Two of these uprights form the ladder-shaped mast that holds the swinging brush arms of a bus washer. Each stands on a sole plate, the datum for heights, and carries a cap plate whose underside is at 4,902 mm. Both plates have a 50 mm hole on the stile's axis.

Nine rungs join its inner side, and a leaning strut supports its outer face at 1,558 mm. With both arms closed, 0.6 kN pulls the top toward the lane. A switch flag sweeps past on the side away from the rungs, so the stile must stay within 100 mm of its own axis there. It stands outdoors in wash water. 240 are needed a year.

Above the strut the stile is a cantilever of 3,344 mm. The 0.6 kN pull gives 2.0 kN m there. Square tube of 100 by 100 by 3 mm has a section modulus of about 36,000 mm³, so the stress is about 55 MPa in S235, before any help from the roof ties. Its flat faces take rungs and strut without shaping their ends.

The tube is sawn square at 4,902 mm. The finished mast is galvanised, and the plates' 50 mm holes let zinc through. Once the mast stands on its slab, the lower hole is shut. A 12 mm drain in one wall, 16 mm above the foot and 20 mm off the middle, then lets condensation out.

CAD program (build123d, mm):

```python
"""Stile, lying along X with its foot at x = 0 and its outer face down.

ARCH_H, TOP_Z and CAP_Z are heights above the slab, which is 16 mm below the foot.
"""

from build123d import *

PLATE = 12
FLOOR_PLATE = 16
RAIL = 70
STILE = 100
SKIRT_POST = 120
STILE_TUBE = (STILE, STILE, 3)
VENT = 12
DRAIN_Z = 16
DRAIN_ASIDE = 20
ARCH_H = 5000
TOP_Z = ARCH_H - RAIL  # underside of the top rails, ties and braces
CAP_Z = TOP_Z - PLATE
HANGING = (Align.CENTER, Align.CENTER, Align.MAX)


def vents(*stations, aside=0):
    """Vents or drains in the lower wall of a tube that lies along X."""
    with Locations(*[(x, aside, 0) for x in stations]):
        Cylinder(VENT / 2, SKIRT_POST, align=HANGING, mode=Mode.SUBTRACT)


def tube_section(tube, plane=Plane.YZ):
    width, height, wall = tube
    with BuildSketch(plane) as section:
        RectangleRounded(width, height, 2 * wall)
        RectangleRounded(width - 2 * wall, height - 2 * wall, wall, mode=Mode.SUBTRACT)
    return section.sketch


STILE_L = CAP_Z - FLOOR_PLATE

with BuildPart() as part:
    extrude(tube_section(STILE_TUBE), STILE_L)
    vents(DRAIN_Z, aside=DRAIN_ASIDE)

result = part.part
```
